To aim an instrument at the sun, the fitter watches a spot of sunlight. It comes through a 1.5 mm pinhole at the mouth of a 72 mm tube, 62 mm from the tube's axis. We need the part that catches the spot further down and shows when it is centred.

It sits 175 mm below the mouth on one instrument and 147 mm on the other, and has to go on and off without stripping the tube's mouth. An opposing half is already drawn: it embraces the tube from the other side and ends 0.5 mm short of the centre line. Two M3 screws come up through it, 41 mm to each side of the axis, and reach 9 mm past that line. Aim to read 0.1° or so by eye. Outdoors, sun and rain; 120 a year.

A half ring that clamps on the tube can sit at either distance. It is cut by laser from 8 mm 6061, with a bore radius of 36 mm like the tube and an outside radius of 48. It ends 0.5 mm short of the centre line, so a 1 mm gap lets the screws draw both halves tight.

Opposite the gap a tab, 16 mm wide, reaches out under the pinhole. It blends into the ring with 10 mm radii. At 62 mm from the axis a mark of 2 mm is drilled 1 mm deep. The sun's disc widens the 1.5 mm beam to about 3 mm here, so a centred spot shows as an even bright rim round the mark. An error of 0.1° moves it by 0.25 to 0.3 mm, just visible.

The M3 threads are cut into the two end faces, 10 mm deep. At 8 mm thick, 2.5 mm of metal remains on each side of them. A jig places threads and mark together. Anodised.

CAD program (FreeCAD, mm):

```python
"""Target ring. The upper half of a split clamp."""

import math
import FreeCAD as App
import Part
from FreeCAD import Vector

PITCH = {2: 0.4, 3: 0.5, 4: 0.7, 5: 0.8, 6: 1, 8: 1.25, 12: 1.75, 16: 2}
TUBE_R = 36
RING_R = 48
RING_T = 8
SIGHT_AT = 62
CLAMP_SLIT = 1
CLAMP_SCREW = 41


def facing(way, points):
    """Places that face along a direction."""
    return [App.Placement(p, App.Rotation(Vector(0, 0, 1), way)) for p in points]


def sink(shape, steps, places):
    """Cuts a hole, given as radii and depths, at each place."""
    corners = [(0, 0, -steps[0][1]), *[(r, 0, -depth) for r, depth in steps], (0, 0, -steps[-1][1])]
    points = [Vector(*c) for c in dict.fromkeys(corners)]
    profile = Part.Face(Part.makePolygon(points + points[:1]))
    tool = profile.revolve(Vector(0, 0, 0), Vector(0, 0, 1), 360)
    return shape.cut([tool.transformed(place.toMatrix()) for place in places])


def plain(d, depth):
    return [(d / 2, 0), (d / 2, depth)]


def blind(d, depth, drill, deeper):
    """A tapped or reamed hole, and the rest of the drilled hole under it."""
    return [*plain(d, depth), (drill / 2, depth), (drill / 2, depth + deeper), (0, depth + deeper + 0.18 * drill)]


def tapped(d, depth):
    return blind(d, depth, round(d - PITCH[d] + 0.01, 1), 1.6 * PITCH[d])


def drilled(d, depth):
    return [*plain(d, depth), (0, depth + 0.18 * d)]


Y = Vector(0, 1, 0)


def sight_ring(tab, blend, bore):
    """A ring with a sight on +y."""
    base = Vector(0, 0, -RING_T)
    disc = Part.makeCylinder(RING_R, RING_T, base)
    arm = Part.makeBox(tab, SIGHT_AT, RING_T, Vector(-tab / 2, 0, -RING_T))
    tip = Part.makeCylinder(tab / 2, RING_T, Vector(0, SIGHT_AT, -RING_T))
    body = disc.multiFuse([arm, tip]).removeSplitter()
    corners = [
        e for e in body.Edges
        if abs(math.hypot(e.CenterOfMass.x, e.CenterOfMass.y) - RING_R) < 0.01 and e.CenterOfMass.y > TUBE_R
    ]
    body = body.makeFillet(blend, corners)
    return body.cut(Part.makeCylinder(bore, RING_T, base))


def clamp_screws(y):
    return facing(-Y, [Vector(x, y, -RING_T / 2) for x in (-CLAMP_SCREW, CLAMP_SCREW)])


ring = sight_ring(16, 10, TUBE_R)
lower_half = Part.makeBox(
    4 * RING_R, 2 * RING_R, 2 * RING_T, Vector(-2 * RING_R, CLAMP_SLIT / 2 - 2 * RING_R, -1.5 * RING_T)
)
ring = ring.cut(lower_half)
ring = sink(ring, drilled(2, 1), [App.Placement(Vector(0, SIGHT_AT, 0), App.Rotation())])  # the spot of sunlight falls here
ring = sink(ring, tapped(3, 10), clamp_screws(CLAMP_SLIT / 2))

result = ring
Part.show(result)
```
